Design the end flange for DN50 ultra-high-vacuum tubes, 50.8 mm outside with a 1.6 wall. Its mate is a standard knife-edge flange to ISO 3669: 86 diameter, 16 thick, eight 8.4 mm holes on a 72.4 circle. Between them goes a copper gasket 2 thick and 61.65 across, which each flange bites at 55.9 diameter. The bolt holes straddle the tube assembly's centre plane.

One fitter works alone and tightens from the mate's side only, without holding anything behind this flange. The joint must hold 1e-9 mbar, stand baking at 150 °C and allow a leak test with the bolts tight. No pocket of trapped air may open to the vacuum. 100 a year.

The fitter has no second spanner behind, so the eight holes are tapped M8 through the full 16 mm, twice the thread's diameter. No nuts are needed.

I turn it from 304L bar, which welds to vacuum tube and takes the bake. The face has the standard recess, 61.8 across, which centres the gasket. The knife at 55.9 lies 0.65 below the face, with a 20° flank. It is cut in circles, so that no tool mark crosses the seal.

At the back a 50.9 mm socket takes the tube to half the thickness. The bore ahead of it is 47.6, the tube's own, so the seam lies flush inside, where it is welded from the vacuum side and shuts off the gap round the tube. Two grooves, 2 wide and 0.8 deep, lead leak-test gas from the rim to the gasket.

The part in FreeCAD (millimetres):

```python
"""CF50 tapped flange."""

import math

import FreeCAD as App
import Part
from FreeCAD import Vector

# CF50 flange
FLANGE_D, THICK, BOLTS, CIRCLE, BOLT, RECESS, KNIFE = 86, 16, 8, 72.4, 8, 61.8, 55.9
KNIFE_DEPTH, KNIFE_SLOPE, KNIFE_LAND, KNIFE_ROOT_R, RECESS_DEPTH = 0.65, 20, 0.2, 0.5, 1.2
LEAK_GROOVE_W, LEAK_GROOVE_DEPTH, EDGE = 2, 0.8, 0.5
TUBE_D, TUBE_WALL = 50.8, 1.6
WELD_PLAY = 0.1


def turned(wire):
    """Revolves a closed profile in the XZ plane about Z."""
    return Part.Face(wire).revolve(Vector(0, 0, 0), Vector(0, 0, 1), 360)


def rounds(d, start, end, at=Vector(0, 0, 0)):
    """Round boss along Z."""
    return Part.makeCylinder(d / 2, end - start, at + Vector(0, 0, start))


def polar(r, angle):
    return Vector(r * math.cos(math.radians(angle)), r * math.sin(math.radians(angle)), 0)


def bolt_circle():
    """Bolt places; they straddle the Y axis, on which the leak-test grooves lie."""
    return [polar(CIRCLE / 2, 90 + (k + 0.5) * 360 / BOLTS) for k in range(BOLTS)]


def flange_disc():
    r = FLANGE_D / 2
    points = [(0, 0), (r - EDGE, 0), (r, -EDGE), (r, EDGE - THICK), (r - EDGE, -THICK), (0, -THICK), (0, 0)]
    return turned(Part.makePolygon([Vector(x, 0, z) for x, z in points]))


def knife_recess():
    """Gasket recess with the knife edge, below z = 0."""
    wall, tip = RECESS / 2, KNIFE / 2
    root = KNIFE_DEPTH + (wall - tip - KNIFE_LAND / 2) * math.tan(math.radians(KNIFE_SLOPE))

    # Root radius, tangent to the recess wall and the knife slope
    turn = math.radians(90 + KNIFE_SLOPE)
    centre = Vector(wall - KNIFE_ROOT_R, 0, -root + KNIFE_ROOT_R * math.tan(turn / 2))
    start, middle, end = [
        centre + Vector(KNIFE_ROOT_R * math.cos(a), 0, -KNIFE_ROOT_R * math.sin(a))
        for a in (0, turn / 2, turn)
    ]

    outline = Part.makePolygon([
        end,
        Vector(tip + KNIFE_LAND / 2, 0, -KNIFE_DEPTH),
        Vector(tip - KNIFE_LAND / 2, 0, -KNIFE_DEPTH),
        Vector(tip - KNIFE_LAND / 2, 0, -RECESS_DEPTH),
        Vector(0, 0, -RECESS_DEPTH),
        Vector(0, 0, 0),
        Vector(wall, 0, 0),
        start,
    ])
    return turned(Part.Wire(outline.Edges + [Part.Arc(start, middle, end).toShape()]))


def leak_grooves():
    """Leak-test grooves, from the recess out through the rim."""
    length = (FLANGE_D - RECESS) / 2 + 1
    return [
        Part.makeBox(
            LEAK_GROOVE_W, length, LEAK_GROOVE_DEPTH,
            Vector(-LEAK_GROOVE_W / 2, s * (FLANGE_D + RECESS) / 4 - length / 2, -LEAK_GROOVE_DEPTH),
        )
        for s in (-1, 1)
    ]


part = flange_disc()
part = part.cut(knife_recess())
part = part.cut(leak_grooves())
part = part.cut(rounds(TUBE_D - 2 * TUBE_WALL, -THICK, 0))
part = part.cut(rounds(TUBE_D + WELD_PLAY, -THICK, -THICK / 2))
part = part.cut([rounds(BOLT, -THICK, 0, place) for place in bolt_circle()])

result = part.removeSplitter()
Part.show(result)
```
